One wall design must close both ends of a row of 10 kV cubicles, 800 deep and 2350 high. Dimensions run inward from its outer face and up from the foot.

- Top sheet: 2 thick, upper face at 2350.
- Back sheet: inside the rear edge, from 6 in.
- Front panel: on the front edge above 1238; 6.3 mm tapping screws 20 in, at 1300, 1880 and 2280.
- Door: eight 2 mm hooks, 29 in, at 94 and every 150 above. Each needs an opening from 15 below to 26 above its level. They swing in at the row's right end and go straight in at the left.
- Hinge pips: 7 in diameter, 20 in, at 135 and 1073.
- Deck: 8 thick, underside at 1402, its edge 12 in; it reaches the front edge.
- Right end: a shaft bearing on two M8 bolts, 728 from the rear, at 755 and 805.
- Left end: brackets 520 long at 620, 1250 and 1950.

We build 80 a year.

The same wall has to work at both ends, so I make it symmetrical where I can and let a half turn do the rest. It is 2 mm S235, laser-cut, with a 40 mm flange folded along the front and rear edges. The flanges stiffen the tall sheet and give the front panel, back and hinges a face to sit on.

One flange has eight closed slots, 6 x 44 mm, for hooks that go straight in. The other has notches 13 mm deep and open at the flange's edge, because hooks near the hinge arrive on an arc. Turning the wall round brings the right set to the front. The unused set lies behind the back sheet, which covers it.

Screw holes, hinge holes and the 8.4 mm deck notches are cut in both flanges for the same reason. Two 9 mm holes take the bearing's bolts at the right end and stay empty at the left. The web has no other openings, since no bars pass the end of the row.

The model, in build123d:

```python
"""MV end side, drawn as it stands at the row's left end: its front is toward -y, and y = 0 is the middle of its depth."""

from math import atan2, tan
from build123d import *

SMALL_HINGE_R = 6
CASE_T = 2
CASE_FLANGE = 40
CASE_BEND = 3
HINGE_PIP = 7
HINGE_PIP_Z = -15
MV_W, MV_D, MV_H, MV_DOOR_TOP = 750, 800, 2350, 1238
DOOR_LIFT = 11
DOOR_HOOK = (16, 30)
DOOR_HOOK_Z = [MV_DOOR_TOP / 2 + (k - 3.5) * 150 for k in range(8)]
DECK_W = MV_W - 24
DECK_T = 8
DECK_Z = 1402
DECK_PLAY = 0.4
CABLE_SHAFT_Z = 780
CABLE_SHAFT_END = -715
BLOCK_T = 25
BLOCK_H = 80
BLOCK_Y = CABLE_SHAFT_END - 0.5 - BLOCK_T / 2
EARTH_BAR = (10, 30)
EARTH_BAR_Z = 450
EARTH_BOSS_L = 20
EARTH_BAR_Y = -2 * CASE_T - EARTH_BOSS_L - EARTH_BAR[0] / 2
PANEL_SCREW_Z = [1300, 1880, 2280]
FRONT_PILOT = 5.4
LV_H = 2000
CASE_HINGE_Z = {MV_DOOR_TOP: (150, MV_DOOR_TOP - 150), LV_H: (200, LV_H - 200)}  # by the height of the door
PLANES = {"X": (Plane.YZ, 1), "Y": (Plane.XZ, -1), "Z": (Plane.XY, 1)}  # a sketch's axes: y z, x z, x y
CUT = Mode.SUBTRACT
FAR = 8000
ORIGIN = [(0, 0)]


def grid(us, vs):
    return [(u, v) for u in us for v in vs]


def pair(apart, middle=0):
    return [middle - apart / 2, middle + apart / 2]


def rects(w, h, at=ORIGIN, r=0):
    with BuildSketch() as s:
        with Locations(*at):
            RectangleRounded(w, h, r) if r else Rectangle(w, h)
    return s.sketch


def circles(d, at=ORIGIN):
    with BuildSketch() as s:
        with Locations(*at):
            Circle(d / 2)
    return s.sketch


def fold(points, t, r=None):
    """Section of a strip of thickness t, bent along the middle line through points with inside radius r, or with one for each bend."""
    radii = [inside + t / 2 for inside in (r if isinstance(r, list) else [r or t] * len(points))]
    p = [Vector(*q) for q in points]
    ways = [(b - a).normalized() for a, b in zip(p, p[1:])]
    lefts = [Vector(-w.Y, w.X) for w in ways]
    with BuildSketch() as s:
        with BuildLine():
            for side in (t / 2, -t / 2):
                here = p[0] + lefts[0] * side
                for corner, radius, a, b, m, n in zip(p[1:], radii, ways, ways[1:], lefts, lefts[1:]):
                    angle = atan2(a.cross(b).Z, a.dot(b))
                    back, inward = radius * tan(abs(angle) / 2), radius if angle > 0 else -radius
                    centre = corner - a * back + m * inward
                    start, crown, end = (centre + v * (side - inward) for v in (m, (m + n).normalized(), n))
                    Line(here, start)
                    ThreePointArc(start, crown, end)
                    here = end
                Line(here, p[-1] + lefts[-1] * side)
            for k in (0, -1):
                Line(p[k] + lefts[k] * t / 2, p[k] - lefts[k] * t / 2)
        make_face()
    return s.sketch


def prism(axis, sketch, start, end, mode=Mode.ADD):
    """Extrudes a sketch along an axis of the part that is being built."""
    plane, sign = PLANES[axis]
    extrude(plane.offset(sign * start) * sketch, amount=end - start, dir=plane.z_dir * sign, mode=mode)


def block(xs, ys, zs, mode=Mode.ADD):
    prism("Z", rects(abs(xs[1] - xs[0]), abs(ys[1] - ys[0]), [(sum(xs) / 2, sum(ys) / 2)]), *zs, mode)


def holes(axis, d, at=ORIGIN, start=-FAR, end=FAR):
    if at:
        prism(axis, circles(d, at), start, end, CUT)


def case_side(d, h, door_top, window=(), bolts=(), pilots=()):
    """Its outer face lies on x = 0 and its flanges point to +x; window: width, then sill and head of each opening for the bars."""
    m, y = CASE_T / 2, (d - CASE_T) / 2
    with BuildPart() as p:
        prism("Z", fold([(CASE_FLANGE, -y), (m, -y), (m, y), (CASE_FLANGE, y)], CASE_T, CASE_BEND), 0, h - CASE_T)
        for low, high in zip(window[1::2], window[2::2]):
            prism("X", rects(window[0], high - low, [(0, (low + high) / 2)], 20), 0, CASE_T, CUT)
        holes("X", 9, bolts)
        holes("Y", FRONT_PILOT, grid([CASE_FLANGE / 2], pilots))
        holes("Y", HINGE_PIP + 0.2, [(CASE_FLANGE / 2, z + HINGE_PIP_Z) for z in CASE_HINGE_Z[door_top]])
    return p.part


def case_door_width(w):
    return w - CASE_FLANGE - 2 * SMALL_HINGE_R - 4


window = ()
bolts = grid([-BLOCK_Y - MV_D / 2], pair(BLOCK_H - 30, CABLE_SHAFT_Z))

hook, high, levels = (MV_W - case_door_width(MV_W) + CASE_T) / 2, DOOR_HOOK[1] + DOOR_LIFT + 3, [z + (DOOR_LIFT + 1) / 2 for z in DOOR_HOOK_Z]
with BuildPart() as p:
    add(case_side(MV_D, MV_H, MV_DOOR_TOP, window, bolts, PANEL_SCREW_Z))
    prism("Y", rects(6, high, grid([hook], levels)), -MV_D, 0, CUT)
    prism("Y", rects(2 * (CASE_FLANGE - hook + 2), high, grid([CASE_FLANGE], levels)), 0, MV_D, CUT)
    block(((MV_W - DECK_W - DECK_PLAY) / 2, CASE_FLANGE), pair(MV_D), (DECK_Z, DECK_Z + DECK_T + DECK_PLAY), CUT)
    if window:
        prism("X", rects(EARTH_BAR[0] + 4, EARTH_BAR[1] + 4, grid(pair(MV_D + 2 * EARTH_BAR_Y), [EARTH_BAR_Z]), 2), 0, CASE_T, CUT)

result = p.part
```
